Slag flies at the left-hand pinion of our plasma gantry, where it runs on the table's rack. Please design its shield.

It hangs on an upright plate. Measure x inward from the plate's inner face, y to the rear from the pinion's axis, and z from the table's top. The plate has M4 threads at y ±55, z 122.5 and runs from y −101 to 101. The beam's underside is at z 130.

To be covered: the pinion, 27.5 across its tips, x 2 to 16, axis at z 75, which can lift by 1 mm; the rack on its bar, x 3 to 19, up to z 64, which runs right through lengthwise; and a switch at y 41, z 77, whose fixed finger enters from the rear at x 5.5 to 17.5, z 71 to 83.

Stay within x 40, as the torch works beyond. Keep 15 mm off the table's top, where scrap lies. One a gantry, 500 a year.

The rack and the switch's finger pass lengthwise, so the shield is a folded profile with open ends. DC01 sheet, 1.5 mm, stands hot slag better than aluminium and needs only laser cutting, folding and powder coating.

From the top, a flange lies on the upright, 1 mm under the beam, with two 4.5 mm holes for the M4 screws. Then comes a ledge that reaches only to x 14, so little slag can settle. A steep slope runs out to x 29 and sheds the rest. It clears the raised pinion and the finger by about 2 mm. Below it an upright foot passes the rack's bar and ends 20 mm above the table.

The cover is 180 long at the ledge and 210 at the foot, starting at the upright's front edge. The rear end is raked between the two lengths. The pinion is covered for at least 79 mm either way along the rack.

CAD program (FreeCAD, mm):

```python
"""Inner cover. x = 0 lies on the upright, the pinion's axis is at y = 25, and z = 0 is 20 above the table's top."""

import math
import FreeCAD as App
import Part
from FreeCAD import Vector

HOUSING_T = 1.5
Y_PINION_AT = (25, 55)
COVER_W, COVER_LEDGE, COVER_KNEE, COVER_TOP, COVER_H, COVER_SCREW_Y, COVER_SCREW_Z = 29, 14, 32, 94, 109, 55, 102.5
COVER_TOP_Y, COVER_FOOT_Y = (-76, 104), (-76, 134)  # from and to, along the inner cover's ledge and along its foot
CLEAR = {3: 3.4, 4: 4.5, 5: 5.5, 6: 6.6, 8: 9}
UP = Vector(0, 0, 1)
RIGHT = Vector(1, 0, 0)
BACK = Vector(0, 1, 0)
SIDES = (-1, 1)
COVER_SCREWS = [(Y_PINION_AT[0] + s * COVER_SCREW_Y, COVER_SCREW_Z) for s in SIDES]


def folded(corners, t):
    """The section of a bent sheet, from the corners of its middle line; the inside radius is the thickness."""
    r = 1.5 * t
    sides, starts, ends = [], [], []
    for s in SIDES:
        edges = []
        across = (corners[1] - corners[0]).normalize().cross(BACK)
        point = corners[0] + across * (s * t / 2)
        starts.append(point)
        for before, corner, after in zip(corners, corners[1:], corners[2:]):
            u, v = (corner - before).normalize(), (after - corner).normalize()
            bend = u.getAngle(v)
            setback = r * math.tan(bend / 2)
            inward = (v - u).normalize()
            across_u, across_v = u.cross(BACK), v.cross(BACK)
            across_mid = (across_u + across_v).normalize()
            a = corner - u * setback + across_u * (s * t / 2)
            m = corner + inward * (r / math.cos(bend / 2) - r) + across_mid * (s * t / 2)
            b = corner + v * setback + across_v * (s * t / 2)
            edges += [Part.LineSegment(point, a).toShape(), Part.Arc(a, m, b).toShape()]
            point = b
        across = (corners[-1] - corners[-2]).normalize().cross(BACK)
        end = corners[-1] + across * (s * t / 2)
        edges.append(Part.LineSegment(point, end).toShape())
        ends.append(end)
        sides.append(edges)
    first, second = sides
    outline = first + [Part.LineSegment(*ends).toShape()] + second[::-1] + [Part.LineSegment(*starts).toShape()]
    return Part.Face(Part.Wire(outline))


top_y = COVER_TOP_Y
foot_y = COVER_FOOT_Y

t = HOUSING_T
ledge, knee = Vector(COVER_LEDGE - t / 2, 0, COVER_TOP - t / 2), Vector(COVER_W - t / 2, 0, COVER_KNEE)
section = folded([Vector(t / 2, 0, COVER_H), Vector(t / 2, 0, ledge.z), ledge, knee, Vector(knee.x, 0, 0)], t)
slope = ledge - knee
lean = slope.getAngle(UP)
high, low = -1.5 * t * math.tan(math.pi / 4 - lean / 2), 1.5 * t * math.tan(lean / 2) - slope.Length  # where the slope leaves its two bends
cover = section.translated(Vector(0, top_y[0], 0)).extrude(BACK * (foot_y[1] - top_y[0]))

# the far end is raked between the bends
along = Vector(slope).normalize()
normal = BACK.cross(along)
beyond = foot_y[1] + COVER_W
outline = [(top_y[1], COVER_H), (top_y[1], high), (foot_y[1], low), (beyond, low), (beyond, COVER_H)]
points = [ledge + BACK * y + along * d - normal * COVER_W for y, d in outline]
waste = Part.Face(Part.makePolygon(points + points[:1])).extrude(normal * (2 * COVER_W))
cover = cover.cut(waste)

for y, z in COVER_SCREWS:
    cover = cover.cut(Part.makeCylinder(CLEAR[4] / 2, 3 * t, Vector(-t, y, z), RIGHT))

result = cover.removeSplitter()
Part.show(result)
```
